- Closes the front of a control console. It carries no controls.
- Datum: upper face of the console's floor, at its front edge, mid-width.
- Floor: 1.5 mm steel sheet, its sides turned up by 34.5 mm, 477 mm apart inside. Three screws come up through it, 11 mm behind the front edge, at 0 and ±170 mm.
- A removable hood closes over the top and sides. Its inside is 480 mm wide and 289 mm above the datum.
- With the hood off, the front must stand by itself. Somebody may then lean on its upper edge with 50 N.
- Electronics on 24 V or less and a small mains supply lie behind it, so it must conduct and be earthed.
- Laboratory air.
- Quantity: 12 a year.

With the hood off, this panel is a wall held only at its foot. A flat 1.5 mm sheet would bend by about 14 mm at the top under 50 N. With its sides folded back by 18 mm, the face itself bends by about 0.4 mm. So it is a shallow tray, folded on all four sides.

I laser-cut it from DC01 steel sheet, which folds cleanly, takes an earth connection and is cheap in a batch of twelve. It is 474 mm wide and 288.5 mm high, which leaves 3 mm at each side and 0.5 mm on top, so the hood slides over it. At its foot it stands 1.5 mm clear of the floor's turned-up sides. The corners are left open by 0.4 mm and need no welding.

Its powder coat keeps the screws from being an earth point. So before coating, an M5 × 16 stud is welded to the inside of the face, 120 mm left of the middle as seen from the front and 58.5 mm above the floor, and masked. The earth wire from the floor goes on it.

The lower fold stands on the floor. It has seven 3.3 mm holes for tapping screws from below, so no fastener shows on the front and no nuts are needed.

Three screws would be too few for the 50 N. At the foot it makes 50 × 288.5 = 14,400 N·mm, and the side folds end just above the lower one, so the bare sheet must carry this to the screws. Some 40 mm of sheet works at each: 14,400 / (3 × 40 × 1.5² / 6) = 320 MPa. DC01 yields at about 200 MPa, so the foot would stay bent. With seven, at 0, ±57, ±113 and ±170 mm, it is 14,400 / (7 × 40 × 1.5² / 6) = 137 MPa. The floor has holes for only three, so I ask its designer for four more of 4.5 mm, at ±57 and ±113 mm, in line with those. The floor still flexes. If its first 100 mm bend before the turned-up sides take over, the foot tilts by 14,400 × 100 / (210,000 × 477 × 1.5³ / 12) = 0.05, so the top edge will move by about 15 mm. At 14,400 / (477 × 1.5² / 6) = 80 MPa the floor springs back.

The part in CadQuery (millimetres):

```python
"""Console front.

Origin: middle of the outer face, with y up and z out to the front. The brief's datum lies at (0, -144.25, 0).
The earth stud, M5 x 16, is welded to the inside at (-120, -85.75, -1.5); it isn't drawn.
"""

import cadquery as cq

PILOT = 3.3  # for tapping screws
CORNER_GAP = 0.4
CONSOLE_W, CONSOLE_H, CONSOLE_T = 483, 292, 1.5
CONSOLE_RETURN, CONSOLE_FRONT_SCREW_XS, CONSOLE_FRONT_GAUGE = 18, (-170, -113, -57, 0, 57, 113, 170), 11  # depth of the folds; places of the screws across the front, and behind its face
BOTH = (-1, 1)

CHASSIS_W, CHASSIS_H = CONSOLE_W - 6 * CONSOLE_T, CONSOLE_H - CONSOLE_T - 0.5


def folded(across, depth, t, plane):
    """The section of a sheet with both sides folded down, bent at an inside radius of one thickness."""
    x = across / 2
    return (
        cq.Workplane(plane)
        .moveTo(-x, -depth)
        .lineTo(-x, -2 * t)
        .tangentArcPoint((2 * t, 2 * t))
        .lineTo(x - 2 * t, 0)
        .tangentArcPoint((2 * t, -2 * t))
        .lineTo(x, -depth)
        .lineTo(x - t, -depth)
        .lineTo(x - t, -2 * t)
        .tangentArcPoint((-t, t))
        .lineTo(-x + 2 * t, -t)
        .tangentArcPoint((-t, -t))
        .lineTo(-x + t, -depth)
        .close()
    )


def pan(length, width, depth, t):
    """A sheet under z = 0 whose four sides are folded down; the long sides close the corners."""
    body = cq.Workplane("XY")
    for plane, across, along, flange in (("XZ", length, width, width - 2 * (t + CORNER_GAP)), ("YZ", width, length, length)):
        edge = (across - t) / 2
        sheet = folded(across, depth, t, plane).extrude(along / 2 - 2 * t, both=True)
        flanges = (
            cq.Workplane(plane)
            .pushPoints([(s * edge, -depth) for s in BOTH])
            .box(t, depth - 2.5 * t, flange, centered=(True, False, True))
        )
        sheet = sheet.union(flanges)
        body = body.union(sheet) if body.solids().size() else sheet
    return body


FRONT_H = CHASSIS_H - CONSOLE_T

screw_holes = (
    cq.Workplane("XZ", origin=(0, -FRONT_H / 2, 0))
    .pushPoints([(x, -CONSOLE_FRONT_GAUGE) for x in CONSOLE_FRONT_SCREW_XS])
    .circle(PILOT / 2)
    .extrude(-2 * CONSOLE_T)
)

front = pan(CHASSIS_W, FRONT_H, CONSOLE_RETURN, CONSOLE_T).cut(screw_holes)

result = front
```
